Origin: the carriage's middle, at the underside of the beam it rides on; x runs along the travel.

Four rollers, 22 mm in diameter, occupy z 30 to 40 at x ±38, y ±30.5. The two at y +30.5 are on eccentric studs, which shift them by up to 0.6 mm. All four studs have 8 mm seats 5.2 mm long, then a 12.5 mm flange and head 4.5 mm high in all, which must stay below the tool face. Spacers press up at z 42.

At each end a belt tensioner, 14 x 38 mm, z 41 to 50.5, moves 3 mm inward. Two M4 screws at y ±14, z 46 draw it, a central screw pushes back, and two tongues, 5.9 x 5.7 mm and 24 long, guide it at y ±6.5, z 46.5. Wiper caps need M3 at y ±31.5 and a 3 mm pin hole at y ±25, both z 47.

The tool face is at z 54, with M5 on 94 x 75 and 34 x 64 mm and a 41 mm wide locating channel. Roll reaches 24.5 N m, belt pull 310 N. 600 a year.

Most of what is asked runs straight along the travel: two tool pads, the channel between them, skirts outside the rollers and two hollows for the tongues. One 6063-T6 extrusion gives all of that, and 107 mm lengths are sawn from it. The hollows, 6.5 x 6 mm, would be slow to machine.

The pads are 12 mm thick. Wells 13 mm wide and 6.5 mm deep sink the stud heads 2 mm below the tool face and leave 5.5 mm of metal, 0.3 mm more than the stud's seat, so the nut clamps the carriage and not the stud.

The 2.8 mm skirts reach down to z 29 and cover the rollers, with 0.7 mm beside them, and still 0.1 mm when an eccentric stud is turned fully outward.

The end bays are milled 41 mm wide and run in to x 36.2, to give the tensioner its 3 mm. Bays that end at x 36.5 would give it only 2.9 mm: its square corners, at y ±19, would meet the 2.2 mm radii in the bay's corners 0.1 mm early, and 0.24 mm early when the tongues lie 0.3 mm to one side in their hollows. The further 0.3 mm clears both. The channel's flanks are milled too, because an extruded flank is not true enough to square a second axis.

The model, in build123d:

```python
"""Carriage."""

from build123d import *

CAR_L, CAR_W, CAR_TOP, CAR_UNDER = 107, 90, 54, 41
CHANNEL_W, CHANNEL_Z = 41, 52
VOID_W, VOID_H, VOID_R, VOID_Y, VOID_Z = 6.5, 6, 0.5, 6.5, (CAR_UNDER + CHANNEL_Z) / 2  # two hollows in the middle web
SKIRT_T, SKIRT_Z, ROOF_Z = 2.8, 29, 42
BAY_X = 41  # the bays at the ends take the tensioners
BAY_R = 2.2  # round corners
TOOL_HOLES = [(94, 75), (34, 64)]  # M5
ROLLER_X, ROLLER_Y = 38, 30.5
WELL_D, WELL_DEEP = 13, 6.5
STUD_SEAT_D = 8
TENSIONER_L = 14
TENSIONER_TOP = 50.5
TAKE_UP = 3  # at each end, more than a tooth in all
BAY_SPARE = 0.3  # keeps the tensioner's square corners off the bay's round ones
BAY_END, LIP_Z = CAR_L / 2 - TENSIONER_L - TAKE_UP - BAY_SPARE, TENSIONER_TOP + 0.3  # the bay runs on under a lip
TENSION_Y = 14
TENSION_Z = 46
TENSION_THREAD = 12.5
WIPER_SCREW_Y, WIPER_SCREW_Z, WIPER_THREAD = 31.5, 47, 6
WIPER_PIN_Y, WIPER_PIN_D, WIPER_PIN_L = 25, 3, 2.5
WIPER_HOLE_D, WIPER_HOLE_L = WIPER_PIN_D + 0.2, WIPER_PIN_L + 0.5
DOWN = (Align.CENTER, Align.CENTER, Align.MAX)
BOTH = (1, -1)


def pair(y, z):
    return [(y, z), (-y, z)]


def carriage_section(channel=CHANNEL_W):
    """The extrusion: two tool pads with a shallow channel between them, and a skirt outside the rollers."""
    side = CAR_W / 2
    with BuildSketch() as section:
        Polygon((0, CAR_UNDER), (CHANNEL_W / 2 - 1, CAR_UNDER), (CHANNEL_W / 2, ROOF_Z), (side - SKIRT_T, ROOF_Z), (side - SKIRT_T, SKIRT_Z), (side, SKIRT_Z),
                (side, CAR_TOP), (channel / 2, CAR_TOP), (channel / 2, CHANNEL_Z), (0, CHANNEL_Z), align=None)
        fillet([v for v in section.vertices() if v.X > ROLLER_Y], 1)
        mirror(about=Plane.YZ)
        with Locations(*pair(VOID_Y, VOID_Z)):
            RectangleRounded(VOID_W, VOID_H, VOID_R, mode=Mode.SUBTRACT)
    return section.sketch


with BuildPart() as carriage:
    extrude(Plane.YZ * carriage_section(), amount=CAR_L / 2, both=True)
    for x, top in ((BAY_X, CAR_TOP), (BAY_END, LIP_Z)):
        with BuildSketch(), PolarLocations(x, 2):
            RectangleRounded(CAR_L, CHANNEL_W, BAY_R, align=(Align.MIN, Align.CENTER))
        extrude(amount=top, mode=Mode.SUBTRACT)
    with Locations((0, 0, CAR_TOP)):
        with GridLocations(2 * ROLLER_X, 2 * ROLLER_Y, 2, 2):
            CounterBoreHole(STUD_SEAT_D / 2, WELL_D / 2, WELL_DEEP, CAR_TOP - ROOF_Z)
            with Locations((0, 0, -WELL_DEEP)):
                Cone(STUD_SEAT_D / 2, STUD_SEAT_D / 2 + 0.3, 0.3, align=DOWN, mode=Mode.SUBTRACT)
        for along, across in TOOL_HOLES:
            with GridLocations(along, across, 2, 2):
                Hole(5 / 2, CAR_TOP - ROOF_Z)
    for end in BOTH:
        with Locations(Plane.YZ.offset(end * BAY_END)), Locations(*pair(TENSION_Y, TENSION_Z)):
            Cylinder(4 / 2, 2 * TENSION_THREAD, mode=Mode.SUBTRACT)
        with Locations(Plane.YZ.offset(end * CAR_L / 2)):
            with Locations(*pair(WIPER_SCREW_Y, WIPER_SCREW_Z)):
                Cylinder(3 / 2, 2 * WIPER_THREAD, mode=Mode.SUBTRACT)
            with Locations(*pair(WIPER_PIN_Y, WIPER_SCREW_Z)):
                Cylinder(WIPER_HOLE_D / 2, 2 * WIPER_HOLE_L, mode=Mode.SUBTRACT)

result = carriage.part
```
